Each of a robot gripper's two fingers ends in a flat metal tip that needs a soft, grippy face at its far end. The jaws hold loads of 5 kg, often pipes lying across the fingers.

Measured back from the tip's end:
- The tip is 10 mm wide at the end, with corners rounded to 4 mm. It widens evenly to 22 mm at 30 mm, then runs parallel.
- A second pad, 3 mm thick, begins at 45 mm. A pipe should be able to bed between the two.
- With the jaws shut, the bare metal tips stand 6.6 mm apart.
- The jaws press with 300 N.
- Surfaces may be wet or dirty, and worn pads get replaced.

60 are needed a year, two per robot.

Two tips 6.6 mm apart leave room for two pads of 3 mm, and the jaws still close to about half a millimetre. That also matches the other pad's thickness.

The pad covers the first 25 mm of the tip and follows its outline, so no edge hangs over to peel. It is 10 mm wide at the end and 20 mm at the back. If it takes the full 300 N alone, pressure is about 300 / 370 mm² = 0.8 MPa, which rubber bears. Two faces holding 49 N need a friction of only 0.08, so wet objects stay put.

Stopping at 25 mm leaves a 20 mm gap before the other pad. A pipe wider than about 36 mm rests on both edges, as in a vee, and can't swing. Thinner ones reach the metal between.

The pad is flat, so it is laser-cut from 3 mm sheet and bonded on. A worn one is peeled off and replaced, with no mould or screws.

The part in CadQuery (millimetres):

```python
"""Finger pad. x runs toward the tip's end, which lies at x = 176, so the pad starts at x = 151; z = 0 is the face bonded to the tip."""

import cadquery as cq

TIP_SPAN = (96, 176)
PAD_T = 3
PAD_GAP = (131, 151)

start, end = PAD_GAP[1], TIP_SPAN[1]

result = (
    cq.Workplane("XY")
    .polyline([(start, -10), (end, -5), (end, 5), (start, 10)])
    .close()
    .extrude(PAD_T)
    .edges("|Z and >X")
    .fillet(4)
)
```
